- Holds a keyboard and mouse in front of a standing operator.
- Datum: x from the middle of the supporting strap, y toward the machine from the strap's last bend, z up from the strap's surface.
- Strap: steel, 120 wide, lies under the tray from y 0 to -160. It slopes 7 degrees down toward the operator.
- Keyboard: 365 x 150, centred at x -52, y -116.
- Mouse: 60 x 108, centred at x 190, y -120. It needs some room to move.
- Cables leave toward the machine.
- Neither may slide off the slope.
- Load: a forearm resting at one end, 100 N.
- Hands touch every edge.
- Build rate: 60 a year.

The tray is far wider than its support, so bending beyond the strap governs. From the strap's edge to the tray's end is 185 mm.

A flat 3 mm sheet would sag about 2.4 mm under 100 N there. Folding up a 14 mm lip along front and back raises the second moment from about 420 to 3980 mm⁴, which cuts the sag to 0.25 mm. Stress at the lips is 18,500 x 11.8/3980 = 55 MPa, easy for S235. The front lip also stops the keyboard from sliding down the slope.

The tray is 490 wide and 186 deep. The keyboard fits between the lips with 4 mm in front, and the mouse has 29 mm on one side and 25 on the other. The ends stay open for wiping.

Cut square, the lips would end there in four corners that stand up 14 mm, where a hand or a resting forearm meets them. Brushing the edges by 0.3 mm does not blunt such a point. So these four corners are rounded to 6 mm in the laser-cut blank; the lip's flat part is 8 mm high, so the radius stays 2 mm clear of the bend.

It is laser-cut, brushed on its edges and folded. Steel of 3 mm welds well to the strap, and both are powder-coated together.

The model, in CadQuery:

```python
"""Keyboard tray."""

import cadquery as cq

EDGE_BREAK = 0.3  # cut edges of pieces that are too large to tumble are brushed
KEY_TRAY_SIZE = (490, (-198, -12), 14)
KEY_TRAY_THICK = 3  # also the inner bend radius
KEY_TRAY_CORNER = 6  # rounds the lips' ends, where hands and forearms meet them


def wedge(plane, origin, corner, outward, length, size=EDGE_BREAK):
    """A prism that chamfers one straight edge; outward gives the signs of the two faces' normals."""
    (u, v), (s, t) = corner, outward
    return (
        cq.Workplane(plane, origin=origin)
        .polyline([
            (u + s * size, v + t * size),
            (u + s * size, v - 2 * t * size),
            (u - 2 * s * size, v + t * size),
        ])
        .close()
        .extrude(length)
    )


def make_keyboard_tray():
    width, (front, back), lip = KEY_TRAY_SIZE
    thick = KEY_TRAY_THICK
    bend = 2 * thick
    depth, middle = back - front, (front + back) / 2

    # folded sheet with a lip at the front and at the back
    inside = (
        cq.Workplane("XY", origin=(0, middle, thick))
        .rect(width, depth - 2 * thick)
        .extrude(lip - thick)
        .edges("|X").edges("<Z").fillet(thick)
    )
    tray = (
        cq.Workplane("XY", origin=(0, middle, 0))
        .rect(width, depth)
        .extrude(lip)
        .edges("|X").edges("<Z").fillet(bend)
        .cut(inside)
        .edges("|Y").edges(">Z").fillet(KEY_TRAY_CORNER)
    )

    # Chamfers the sheet's outline on both sides. Short arcs are drawn square
    straight = width - 2 * KEY_TRAY_CORNER
    for y, side in [(front, -1), (front + thick, 1), (back - thick, -1), (back, 1)]:
        tray = tray.cut(wedge("YZ", (-straight / 2, 0, 0), (y, lip), (side, 1), straight))
        for end in (-1, 1):
            tray = tray.cut(
                wedge("XY", (0, 0, bend), (end * width / 2, y), (end, side), lip - KEY_TRAY_CORNER - bend)
            )
    for z, side in [(0, -1), (thick, 1)]:
        for end in (-1, 1):
            tray = tray.cut(
                wedge("XZ", (0, back - bend, 0), (end * width / 2, z), (end, side), depth - 2 * bend)
            )
    return tray


result = make_keyboard_tray()
```
